One gasket should seal all three screw caps of the instrument: two on wash bottles, one on a bottle of infectious waste held at up to 0.2 bar of suction.

Take the bottle's rim as datum. With the cap tight, the face above the gasket is 1.7 mm over the rim. The cap's bore there is 54 mm; its thread, of 3 mm pitch, begins level with the rim and runs down from there. The rims are 54 mm outside; inside they measure 49.2 mm on the wash bottles and 48 mm on the waste bottle. In the waste cap the upper face is a loose flange, only 51.5 mm across, with a 24.6 mm opening. A float and a dip tube hang below it and reach 14.8 mm from the axis.

The gasket must stay in the cap when that is off, and be replaceable by hand with the float in place. It meets buffer, ethanol and dilute bleach, and is tightened by hand many times. 1,500 a year.

A flat ring is enough, because both sealing faces are flat and the caps are only hand-tight. It is die-cut from 2 mm silicone sheet, which is soft, recovers after each tightening and stands buffer, ethanol and dilute bleach. A ring like this needs no mould.

In the 1.7 mm space, 2 mm of silicone is squeezed by 0.3 mm, or 15 %. On the waste bottle the suction helps: 0.02 MPa x π/4 x 48² = 36 N more on the joint.

The outside is 54.2 mm, nominally 0.1 mm a side over the cap's bore. Die-cutting holds this size only to some ±0.3 mm, so some rings grip there and others lie loose. Neither kind drops out with the cap off, because the cap's thread stands in by about 1 mm just below the ring; a new ring is pressed past it by hand.

The 40 mm hole does two things. It leaves the ring 7.1 mm wide, so it lies flat and reaches well under the waste cap's flange, which covers only 1.75 mm of the rim's width. And it passes over the float and dip tube, which need 30 mm, so the ring can be changed without taking them out.

The model, in OpenSCAD:

```openscad
// Cap gasket.

$fn = 96;

NECK_D = 54;
GASKET_T = 2;

eps = 0.01;

difference() {
    cylinder(d = NECK_D + 0.2, h = GASKET_T);
    translate([0, 0, -eps])
        cylinder(r = 20, h = GASKET_T + 2 * eps);
}
```
